In a robot's wrist a short cross shaft takes power from a bevel gear, running in grease, to a toothed belt that must stay dry. Design the housing that holds this shaft and goes into the wrist casting as one unit, with the gear already fitted. 300 a year are needed.

Datum is the housing's seating face. The casting has an 87 mm bore, 15.5 deep, and four M5 threads on a 98 circle, in a recessed seat 108 across; a shim of 0.3 to 0.7 mm goes under the seat to set the gear's mesh. The gear is 85.7 across, with its 26 mm hub ending 65 mm inward. The shaft runs in two bearings of 15 x 32 x 9, at 1 to 10 and 54 to 63 mm inward, and a 15 x 35 x 7 lip seal sits 2 to 9 mm outward. The pulley begins 11 mm outward. Peak torque is 13 N m at 2,600 rpm.

The gear leads the way in, so the 87 mm bore is set by its 85.7 mm. The housing only has to fill that bore near the seat. It does so over 14 mm, and behind that it narrows to a 44 mm nose with 6 mm walls round the inner bearing.

Belt and gear each pull about 26 mm beyond a bearing, with some half a kilonewton. With 53 mm between the bearings that is an easy load, and C45 needs no heat treatment.

One 32 mm bore takes both bearings. A 28 mm lip stops the inner one and a circlip groove holds the outer. The bore opens to 35 mm for the lip seal, which keeps grease off the belt. An O-ring groove in the 87 mm spigot closes the other way out.

The flange is 107 across and 6 thick, and a collar round the seal ends 10 mm outward, 1 mm short of the pulley. It is turned and bored, drilled and blackened.

The part in build123d (millimetres):

```python
"""Long cartridge. Z is the shaft's axis and points outward, to the pulley; the seating face is at z = 74."""

import math
from collections import namedtuple
from functools import cache
from build123d import *

STOCK = 3  # machining stock on castings
LEAD = 0.5  # lead-in chamfer
EDGE = 1  # chamfer round a milled face that lies open
SLIP = 0.03  # clearance of a located fit, off the shaft
SEAL_LEAD = (0.7, 2)  # depth and length of the 20 degree lead-in for an O-ring or a lip seal, ISO 3601-2
Thread = namedtuple("Thread", "pitch core clear head sink socket")
METRIC = {3: Thread(0.5, 2.5, 3.4, 5.5, 6.5, 2.5), 4: Thread(0.7, 3.3, 4.5, 7, 8, 3), 5: Thread(0.8, 4.2, 5.5, 8.5, 10, 4),
          6: Thread(1, 5, 6.6, 10, 11, 5), 8: Thread(1.25, 6.8, 9, 13, 15, 6), 10: Thread(1.5, 8.5, 11, 16, 18, 8),
          12: Thread(1.75, 10.2, 13.5, 18, 20, 10), 14: Thread(2, 12, 15.5, 21, 24, 12), 16: Thread(2, 14, 17.5, 24, 26, 14),
          20: Thread(2.5, 17.5, 22, 30, 40, 17)}


def up(height):
    return Pos(0, 0, height)


def polar(radius, angle):
    return radius * math.cos(math.radians(angle)), radius * math.sin(math.radians(angle))


def ring(pcd, count, start=0):
    return tuple(polar(pcd / 2, start + 360 * k / count) for k in range(count))


PAD_CORNER = 25
Pad = namedtuple("Pad", "name at w h over corner", defaults=[STOCK + 1, PAD_CORNER])  # milled, with the cutter's radius in the corners
Seat = namedtuple("Seat", "name at d depth cored over fit sealed", defaults=[0, False, False])  # round face or bore, opened from "cored"
Holes = namedtuple("Holes", "name at points d depth over tap pitch thread sink ream", defaults=[0, 0, 0, 0, 0, False])
Track = namedtuple("Track", "name at inner outer half setback over corner", defaults=[10])  # a milled slot in the shape of curved_bar
Bevel = namedtuple("Bevel", "name at plan size beyond", defaults=[EDGE, None])  # a milled chamfer round a face, or round what lies beyond that y
DRILL_POINT = 140


def cleared(name, at, points, size, depth, sunk=0):
    """Clearance holes; with "sunk", under a counterbore or spot face that reaches so far above the seat."""
    return Holes(name, at, points, METRIC[size].clear, depth + 1, sunk, sink=METRIC[size].sink * bool(sunk))


def places(holes, frame=Pos()):
    return [frame * holes.at * Pos(x, y) for x, y in holes.points]


def half_section(points, radius=0):
    """A sketch on XZ from (diameter, z) corners, ready to revolve about Z."""
    with BuildSketch(Plane.XZ) as section:
        with BuildLine():
            Polyline([(d / 2, z) for d, z in points], close=True)
        make_face()
        if radius:
            fillet([v for v in section.vertices() if v.X > 0], radius)
    return section.sketch


def round_body(points, radius=0):
    with BuildPart() as body:
        revolve(half_section(points, radius), Axis.Z)
    return body.part


def removed(cut):
    """The solids that one machined feature takes away."""
    if isinstance(cut, Bevel):
        skirt, reach = (up(-2 * cut.size) * offset(cut.plan, k * cut.size, mode=Mode.PRIVATE) for k in (1, 2))
        with BuildPart() as rim:
            extrude(reach, 3 * cut.size)
            extrude(skirt, 3 * cut.size, taper=45, mode=Mode.SUBTRACT)
            if cut.beyond is not None:
                split(bisect_by=Plane.ZX.offset(cut.beyond))
        return [cut.at * rim.part]
    top = cut.over + 0.01
    if isinstance(cut, Pad):
        with BuildPart() as slab:
            with BuildSketch():
                RectangleRounded(cut.w, cut.h, cut.corner)
            extrude(amount=cut.over)
        return [cut.at * slab.part]
    if isinstance(cut, Track):
        with BuildPart() as slot:
            extrude(curved_bar(cut.inner, cut.outer, cut.half, cut.setback, cut.corner), cut.over)
        return [cut.at * slot.part]
    if isinstance(cut, Seat):
        deep, long = SEAL_LEAD if cut.sealed else (LEAD, LEAD)
        mouth = [(cut.d, -long), (cut.d + 2 * deep, 0), (cut.d + 2 * deep, top)] if cut.fit else [(cut.d, top)]
        return [cut.at * round_body([(0, -cut.depth), (cut.d, -cut.depth), *mouth, (0, top)])]
    if not cut.d:
        return [place * round_body([(0, 0), (cut.sink, 0), (cut.sink, top), (0, top)]) for place in places(cut)]
    drill, depth = (cut.d - 0.2, cut.depth + 2) if cut.ream else (cut.d, cut.depth)
    wide, length = (cut.d, cut.depth) if cut.ream else (cut.tap, cut.thread)
    outline = [(0, -depth - drill / 2 / math.tan(math.radians(DRILL_POINT / 2))), (drill, -depth)]
    outline += [(drill, -length), (wide, -length)] if wide else []
    outline += [(outline[-1][0], 0), (cut.sink, 0)] if cut.sink else []
    hole = round_body([*outline, (outline[-1][0], top), (0, top)])
    return [place * hole for place in places(cut)]


def machine(cuts):
    """Takes the machined features out of the part that is being built."""
    for cut in cuts:
        if not isinstance(cut, Holes):
            add(removed(cut), mode=Mode.SUBTRACT, clean=False)
    if holes := [solid for cut in cuts if isinstance(cut, Holes) for solid in removed(cut)]:
        add(holes, mode=Mode.SUBTRACT)


Turned = namedtuple("Turned", "start outside inside grooves inner_grooves cones", defaults=[(), (), (), ()])


def contour(piece, steps, side):
    """The (diameter, z) corners of stepped diameters, each open edge with a lead-in; side is 1 outside and -1 inside."""
    def lead_in(d, z, way):
        deep, long = next((cone[2:] for cone in piece.cones if abs(cone[0] - d) < LEAD and cone[1] == z), (LEAD, LEAD))
        return [(d - side * 2 * deep, z), (d, z + way * long)][::way]

    points, low = [], piece.start
    for k, (d, high) in enumerate(steps):
        opens = d and (k == 0 or side * (d - steps[k - 1][0]) > 2 * LEAD)
        closes = d and (k == len(steps) - 1 or side * (d - steps[k + 1][0]) > 2 * LEAD)
        points += lead_in(d, low, 1) if opens else [(d, low)]
        points += lead_in(d, high, -1) if closes else [(d, high)]
        low = high
    return points


def turned_section(piece):
    inside = piece.inside or [(0, piece.outside[-1][1])]
    with BuildSketch(Plane.XZ) as section:
        Polygon([(d / 2, z) for d, z in contour(piece, piece.outside, 1) + contour(piece, inside, -1)[::-1]], align=None)
        for d, low, high in piece.grooves:
            with Locations((d / 2, low)):
                Rectangle(d, high - low, align=Align.MIN, mode=Mode.SUBTRACT)
        for d, low, high in piece.inner_grooves:
            with Locations((0, low)):
                Rectangle(d / 2, high - low, align=Align.MIN, mode=Mode.SUBTRACT)
    return section.sketch


def curved_bar(inner, outer, half, setback=0, corner=0):
    """A part of a ring about Z that lies across +Y. Its ends are parallel to the radii at "half" degrees to each side, and fall short of them by setback."""
    (a, b), (c, d) = (polar(r, 90 - half + math.degrees(math.asin(setback / r))) for r in (inner, outer))
    with BuildSketch() as bar:
        with BuildLine():
            Line((a, b), (c, d))
            ThreePointArc((c, d), (0, outer), (-c, d))
            Line((-c, d), (-a, b))
            ThreePointArc((-a, b), (0, inner), (a, b))
        make_face()
        if corner:
            fillet(bar.vertices(), corner)
    return bar.sketch


THICK_BY = 48
Mount = namedtuple("Mount", "d flange screws")  # of a cartridge; its mitre gear passes through the bore
LONG_MOUNT = Mount(87, 107, ring(98, 4, 45))
CARTRIDGE_SEAT = 74


def key_place(d, key, z):
    """The floor of a key's seat, on the +X side of a shaft along Z."""
    return Plane((d / 2 - key.sunk, 0, z), x_dir=(0, 0, 1), z_dir=(1, 0, 0)).location


@cache
def make_key(key):
    with BuildPart() as part:
        with BuildSketch():
            SlotOverall(key.length, key.w)
        extrude(amount=key.h)
    return part.part


Shaft = namedtuple("Shaft", "blank keys cuts", defaults=[(), ()])
MITRE_FRONT = 17
MITRE_BACK = 36
BIG_FRONT = 38
CROSS_BACK = BIG_FRONT + MITRE_BACK - MITRE_FRONT  # the back of the cross mitre
LONG_BACK = CROSS_BACK - THICK_BY  # the same, in the long cartridge's own frame
OUTER_BALLS = 64
SEAL_Z = 76
SEAL_D = 35
MOUTH_Z = 84
CARTRIDGE_RING_Z = 68


def ring_groove(d, z):
    """For an O-ring of 2 mm on a spigot that goes into a bore of d: squeezed by a fifth, filled to 73%."""
    return d - 3.2, z - 1.35, z + 1.35


def cartridge(back, mount, nose, *cones):
    blank = Turned(back - 0.5, [*nose, (mount.d - SLIP, CARTRIDGE_SEAT), (mount.flange, 80), (44, MOUTH_Z)], [(28, back + 2), (32, SEAL_Z), (SEAL_D, MOUTH_Z)],
                   [ring_groove(mount.d, CARTRIDGE_RING_Z)], [(33.7, OUTER_BALLS + 9, OUTER_BALLS + 10.3)], [SEAL_MOUTH, *cones])
    return Shaft(blank, cuts=[cleared("flange screws", up(80), mount.screws, 5, 6)])


SEAL_MOUTH = (SEAL_D, MOUTH_Z, 0.4, 1)
LONG_CARTRIDGE = cartridge(LONG_BACK, LONG_MOUNT, [(44, 60)])
piece = LONG_CARTRIDGE

with BuildPart() as part:
    revolve(turned_section(piece.blank), Axis.Z)
    for d, key, z in piece.keys:
        with Locations(key_place(d, key, z)):
            add(make_key(key), mode=Mode.SUBTRACT)
    machine(piece.cuts)

result = part.part
```
